Cover for the left front wheel of a mine utility vehicle. It keeps mud off the riders and the lamps. Ten a year, with very little money for tools.

Datum: the wheel's centre at ride height.
- The tyre is 635 mm in diameter and 250 wide. It rises 51 mm over bumps and steers up to 34 degrees, when its edge swings well past 200 mm outboard.
- A steel rail runs fore and aft, 50 mm outboard of the tyre's middle, with its underside 392 mm up. It has M6 threads 130 mm ahead of and behind the wheel's centre.
- Bodywork covers everything inboard of the rail.

It will be kicked, and scraped along rock walls. It should bend rather than break.

Rock walls and boots call for a tough plastic, and ten a year for a cheap tool. So the flare is 4 mm HDPE sheet, vacuum-formed over one block and then routed.

Its flat top lies against the underside of the rail. Two 7.5 mm holes give the M6 screws some play, because formed sheet is never exact. At full bump the tyre stays about 20 mm below the sheet.

Over the wheel the outer wall stands about 145 mm from the tyre's middle, 20 mm beyond the tread. A steered tyre swings further than that, so the wall is cut away in a wide arch and only a lip is left over the wheel. The rear wall runs down behind the tyre, where the mud flies.

Every wall leans at least 3 degrees from the draw, and the edges are rounded to 35 mm so that the sheet does not thin out at the corners.

CAD program (build123d, mm):

```python
"""Left flare, standing on its rim. x points to the vehicle's right and y forward; the origin lies 25 mm outboard of the wheel's centre and 174.5 mm above it.
On the vehicle the flare is turned 14 degrees about x, nose up, which brings its flat top level."""

import math
from build123d import *

WHEELBASE = 1965
BAY_BOTTOM = 710
SHELL_T = 4
FLARE_R = 35
PANEL_HOLE = 7.5
FLARE_AT, FLARE_TILT, FLARE_BOLT_X, FLARE_PITCH = (600, WHEELBASE, 492), 14, 625, 260
LEFT = (-1, 0, 0)
FORE = (0, 1, 0)


def spread(pitch, middle=0):
    return (middle - pitch / 2, middle + pitch / 2)


def swung(point, pivot, angle):
    """A point of a plane after it has turned about the pivot."""
    arm = (Vector(point) - Vector(pivot)).rotate(Axis.Z, angle)
    return (pivot[0] + arm.X, pivot[1] + arm.Y)


def facet(point, bearing, rise):
    """A panel's face: it looks along the bearing (0 ahead, 90 to the right) and so many degrees upward."""
    turn = Rot(0, 0, -bearing) * Rot(rise, 0, 0)
    return Plane(point, x_dir=(turn * Pos(LEFT)).position, z_dir=(turn * Pos(FORE)).position)


FLARE_HIGH = BAY_BOTTOM - FLARE_AT[2]
FLARE_FACES = [facet((0, 0, FLARE_HIGH), 0, 90), facet((0, -430, -107), 180, 19), facet((0, 345, FLARE_HIGH), 22, 35), facet((135, 0, 0), 86, 4.5), facet((-70, 0, 0), -90, 4)]
FLARE_ARCH = [(-405, -160), (-330, 70, 100), (-210, 176, 150), (190, 176, 120), (310, 50, 40), (330, -160)]


def outline(corners):
    """A flat outline through corners (u, v), or (u, v, radius) where they are rounded."""
    points, edges, stops = [Vector(corner[:2]) for corner in corners], [], []
    for before, point, after, corner in zip(points[-1:] + points, points, points[1:] + points[:1], corners):
        back, ahead, radius = (before - point).normalized(), (after - point).normalized(), sum(corner[2:])
        half = math.radians(back.get_angle(ahead)) / 2
        stops.append((point + back * radius / math.tan(half), point + ahead * radius / math.tan(half)))
        if radius:
            edges.append(Edge.make_tangent_arc(stops[-1][0], -back, stops[-1][1]))
    edges += [Edge.make_line(a[1], b[0]) for a, b in zip(stops, stops[1:] + stops[:1])]
    face = Face(Wire(edges))
    return face if face.normal_at().Z > 0 else -face


def slab(corners, plane, thickness, mode=Mode.ADD):
    """Extrudes an outline evenly to both sides of the plane."""
    extrude(plane.offset(-thickness / 2) * outline(corners), thickness, dir=plane.z_dir, mode=mode)


def block(xs, ys, zs, radius=0, mode=Mode.ADD):
    """Adds a block between two values on each axis, its edges rounded."""
    lump = Solid.make_box(*(b - a for a, b in (xs, ys, zs)), Plane((xs[0], ys[0], zs[0])))
    add(lump.fillet(radius, lump.edges()) if radius else lump, mode=mode)


def drill(places, d, length=30):
    """Holes through whatever lies within half the length of each place."""
    with Locations(*places):
        Cylinder(d / 2, length, mode=Mode.SUBTRACT)


def hull(faces, radius, inset=0):
    """The solid inside a panel's faces, every edge blended by the radius; inset gives the inner skin."""
    with BuildPart() as solid:
        Box(4000, 4000, 4000)
        for face in faces:
            split(bisect_by=face.offset(-radius), keep=Keep.BOTTOM)
        offset(amount=radius - inset)
    return solid.part


def sole(radius):
    """Closes a panel's solid well below its trimmed rim."""
    return facet((0, 0, -radius - 40), 0, -90)


def arch_solid(faces, tilt, radius, inset):
    """A wheel arch's solid, standing on its slanted rim."""
    return hull([*(Plane(Rot(-tilt, 0, 0) * face.location) for face in faces), sole(radius)], radius, inset)


def arch_cut(corners, tilt):
    return [(*swung((y, z), (0, 0), -tilt), *radius) for y, z, *radius in corners]


def wheel_arch(faces, tilt, radius, opening, bolts, side):
    with BuildPart() as arch:
        add(arch_solid(faces, tilt, radius, 0))
        add(arch_solid(faces, tilt, radius, SHELL_T), mode=Mode.SUBTRACT)
        block((8, 500), spread(2000), (0, 500), mode=Mode.INTERSECT)
        slab(arch_cut(opening, tilt), Plane.YZ.offset(arch.part.bounding_box().max.X), 200, Mode.SUBTRACT)
        drill([Rot(-tilt, 0, 0) * Pos(bolt) for bolt in bolts], PANEL_HOLE)
        if side < 0:
            mirror(about=Plane.YZ, mode=Mode.REPLACE)
    return arch.part


side = -1

result = wheel_arch(FLARE_FACES, FLARE_TILT, FLARE_R, FLARE_ARCH, [(FLARE_BOLT_X - FLARE_AT[0], y, FLARE_HIGH) for y in spread(FLARE_PITCH)], side)
```
